Below its window, a 38.1 mm thick cleanroom door leaf needs an inner face that closes the panel over a 35.7 mm honeycomb core. The space for it is 637.6 mm wide between two tube uprights and 1028.6 mm high between the folded edges of the outer skin, which reach through the full thickness. It is fixed after all welding is done, and must be sealed all round against dust and isopropanol. A handle bolt with a 12 mm body passes through 153 mm to the lock side of the panel's centre line and 483.5 mm above its middle. Seen from the leaf's inner side, the lock side is on the right. The yearly number is 600.

Welding this face on would burn the core's adhesive and pull the flat sheet out of shape, so it is bonded. That needs generous side faces for the adhesive.

I make it a pan of 1.21 mm stainless 304, laser cut and folded on four sides. The flanges are 19.05 mm deep, half the leaf's thickness, and give the bond its area. They also stiffen the edges until the core is glued.

The pan measures 637 × 1027.6 mm. That leaves 0.3 mm to each upright and 0.5 mm to each folded edge, where the outer skin's welding and bending vary more. One bead fills these gaps and the relieved corners, and so bonds and seals together.

At 1.21 mm, with an equal outer skin, it leaves just the core's 35.7 mm. The only hole is 12.2 mm, a close fit on the handle bolt's body.

The part in FreeCAD (millimetres):

```python
"""Lower inner skin."""

import math
import FreeCAD as App
import Part
from FreeCAD import Vector

SKIN = 1.21
FIT_PLAY = 0.3  # between the pan and each stile; the adhesive fills it
LEAF_X = 395
LEAF_BOTTOM = 29
LEAF_T = 38.1
STILE_W = 76.2
PANEL_X = LEAF_X - STILE_W
BOND_PLAY = 0.5  # at each end of a piece that is bonded between the outer skins' welded edges
WINDOW_BOTTOM = 1060
HANDLE_X = -243
HANDLE_Z = 1028
HANDLE_PITCH = 180
HANDLE_FEET = (HANDLE_X - HANDLE_PITCH / 2, HANDLE_X + HANDLE_PITCH / 2)
BOLT_BODY = 12


def span(size, middle=0):
    return middle - size / 2, middle + size / 2


def folded(half, height, t):
    """The section of a sheet folded up at both ends, on the XZ plane. Inside radii are t."""
    c = half - 2 * t  # centre of the bends, at z = 2 * t

    def line(a, b):
        return Part.LineSegment(Vector(a[0], 0, a[1]), Vector(b[0], 0, b[1])).toShape()

    def bend(s, r):
        k = r * math.sqrt(0.5)
        return Part.Arc(
            Vector(s * (c + r), 0, 2 * t),
            Vector(s * (c + k), 0, 2 * t - k),
            Vector(s * c, 0, 2 * t - r),
        ).toShape()

    edges = [
        line((-half, height), (-half, 2 * t)),
        bend(-1, 2 * t),
        line((-c, 0), (c, 0)),
        bend(1, 2 * t),
        line((half, 2 * t), (half, height)),
        line((half, height), (half - t, height)),
        line((half - t, height), (half - t, 2 * t)),
        bend(1, t),
        line((c, t), (-c, t)),
        bend(-1, t),
        line((t - half, 2 * t), (t - half, height)),
        line((t - half, height), (-half, height)),
    ]
    return Part.Face(Part.Wire(edges))


def prism(section, ends):
    """Extrudes a section on the XZ plane from one place on the Y axis to another."""
    return section.translated(Vector(0, ends[0], 0)).extrude(Vector(0, ends[1] - ends[0], 0))


def block(x, y, z):
    return Part.makeBox(
        abs(x[1] - x[0]), abs(y[1] - y[0]), abs(z[1] - z[0]), Vector(min(x), min(y), min(z))
    )


def pan(length, width, height, t):
    """A tray on z = 0 with four walls folded up, relieved at the corners; the walls along x cover the ends of the others."""
    relief = 2 * t + 0.3
    wall = (relief, height)

    along_y = prism(folded(length / 2, height, t), span(width - 2 * relief))
    along_x = prism(folded(width / 2, height, t), span(length - 2 * relief))
    along_x = along_x.rotated(Vector(0, 0, 0), Vector(0, 0, 1), 90)
    walls = []
    for s in (-1, 1):
        walls.append(block((s * length / 2, s * (length / 2 - t)), span(width - 2 * t - 0.4), wall))
        walls.append(block(span(length), (s * width / 2, s * (width / 2 - t)), wall))
    return along_y.multiFuse([along_x] + walls).removeSplitter()


LOWER_PANEL_Z, LOWER_PANEL_H = (LEAF_BOTTOM + WINDOW_BOTTOM) / 2, WINDOW_BOTTOM - LEAF_BOTTOM
PANEL_FOOT = (HANDLE_FEET[1], HANDLE_Z - LOWER_PANEL_Z)


def inner_skin(height):
    """A pan with its face on z = 0, bonded between the stiles and the outer skin's edges."""
    return pan(2 * (PANEL_X - FIT_PLAY), height - 2 * (SKIN + BOND_PLAY), LEAF_T / 2, SKIN)


def make_lower_inner_skin():
    skin = inner_skin(LOWER_PANEL_H)
    hole = Part.makeCylinder((BOLT_BODY + 0.2) / 2, LEAF_T, Vector(*PANEL_FOOT, -LEAF_T / 2))
    return skin.cut(hole)


result = make_lower_inner_skin()
Part.show(result)
```
